Needed: 120 brackets a year, each holding four devices behind the end panel of an indoor vehicle.

Datum: x from the middle, z from the floor, depth inward from the panel's outside. All devices stand with their backs 37 deep and are held by M4 screws:
- obstacle scanner, 56 high: x ±56, z 564
- loudspeaker: x ±39, z 470
- two upright area sensors: x ±118, each at z 315.5 and 482.5

Together they weigh 0.8 kg. They look out through windows in the panel, so they mustn't shift.

The bracket stands on two runners, 20 wide, at x ±189, with their tops at z 183. An M6 screw goes down through each, 58 deep. A battery tray begins at a depth of 74.

With the panel off, the loaded bracket must come straight out between a sill at z 180 and a rail at z 593.

Everything hangs on one upright face, and the only support is two screws low down at the sides. An L from one sheet does both: a plate from z 183 to 589 with its front at 37 deep, and a foot bent inward that ends 69 deep, short of the battery tray. That height leaves 3 mm over the sill and 4 under the rail on the way out; the scanner's own top, at 592, has only 1.

The sheet is 4 mm 5052, which bends cleanly and gives the M4 threads 5.7 pitches, so the devices need no nuts behind. The foot is 398 wide to cover both runners. Above it the plate tapers to 290, which still leaves 25 mm beside the area sensors' threads. A window of 160 x 170 with R20 corners lies between those sensors.

It is laser-cut, bent once, then drilled and tapped.

CAD program (CadQuery, mm):

```python
"""Sensor bracket. Stands on the battery runners, so that it comes straight out between sill and rail.
y = 0 is the vehicle's middle: the panel's outside lies at y = -530, and depth runs from there toward +y."""

import cadquery as cq

CLEAR = {2.5: 2.9, 3: 3.4, 4: 4.5, 5: 5.5, 6: 6.6, 8: 9, 12: 13.5}


def pair(x, y):
    return [(-x, y), (x, y)]


def shifted(points, x, y):
    return [(u + x, v + y) for u, v in points]


SHEET = 4
PANEL_Z = (181, 592)
EYE_Z = 564
SLOTS = pair(118, 399)
FLOOR_Z = 128
FLOOR_T = 10
FLOOR_TOP = FLOOR_Z + FLOOR_T
STRAP_SCREWS = pair(189, -25)
RUNNER = (20, 45)
RUNNER_X = STRAP_SCREWS[1][0]
TRAY_Z = FLOOR_TOP + RUNNER[1]
BRACKET_Y = -489
BRACKET_SCREWS = pair(RUNNER_X, -472)
# a bought box with a screw foot at each end and sockets on top: long, wide, high
SCANNER = (100, 56, 34)
BEAM_SENSOR = (155, 38, 34)
SPEAKER = (66, 66, 30)
SPEAKER_Z = 470


def feet(case):
    return pair(case[0] / 2 + 6, 0)


BRACKET_THREADS = shifted(feet(SCANNER), 0, EYE_Z) + shifted(feet(SPEAKER), 0, SPEAKER_Z) + [(x, z + u) for x, z in SLOTS for u, _ in feet(BEAM_SENSOR)]

back, half = BRACKET_Y - SHEET, RUNNER_X + RUNNER[0] / 2
front = cq.Workplane("XZ", origin=(0, BRACKET_Y, 0))  # looks toward -y

# The bent sheet, with an inside radius of one thickness
bracket = (
    cq.Workplane("YZ")
    .polyline([
        (back, PANEL_Z[1] - 3),
        (back, TRAY_Z),
        (back + SHEET / 2 + 30, TRAY_Z),
        (back + SHEET / 2 + 30, TRAY_Z + SHEET),
        (BRACKET_Y, TRAY_Z + SHEET),
        (BRACKET_Y, PANEL_Z[1] - 3),
    ])
    .close()
    .extrude(half, both=True)
    .edges(cq.selectors.NearestToPointSelector((0, BRACKET_Y, TRAY_Z + SHEET)))
    .fillet(SHEET)
    .edges(cq.selectors.NearestToPointSelector((0, back, TRAY_Z)))
    .fillet(2 * SHEET)
)

for way in (1, -1):
    bracket = bracket.cut(
        front.polyline([(way * half, TRAY_Z + 30), (way * 145, TRAY_Z + 100), (way * 145, PANEL_Z[1]), (way * half, PANEL_Z[1])])
        .close()
        .extrude(SHEET)
    )

bracket = bracket.cut(
    cq.Workplane("XY", origin=(0, 0, TRAY_Z)).pushPoints(BRACKET_SCREWS).circle(CLEAR[6] / 2).extrude(SHEET)
)
bracket = bracket.cut(front.pushPoints(BRACKET_THREADS).circle(4 / 2).extrude(SHEET))
bracket = bracket.cut(front.center(0, 325).rect(160, 170).extrude(SHEET).edges("|Y").fillet(20))

result = bracket
```
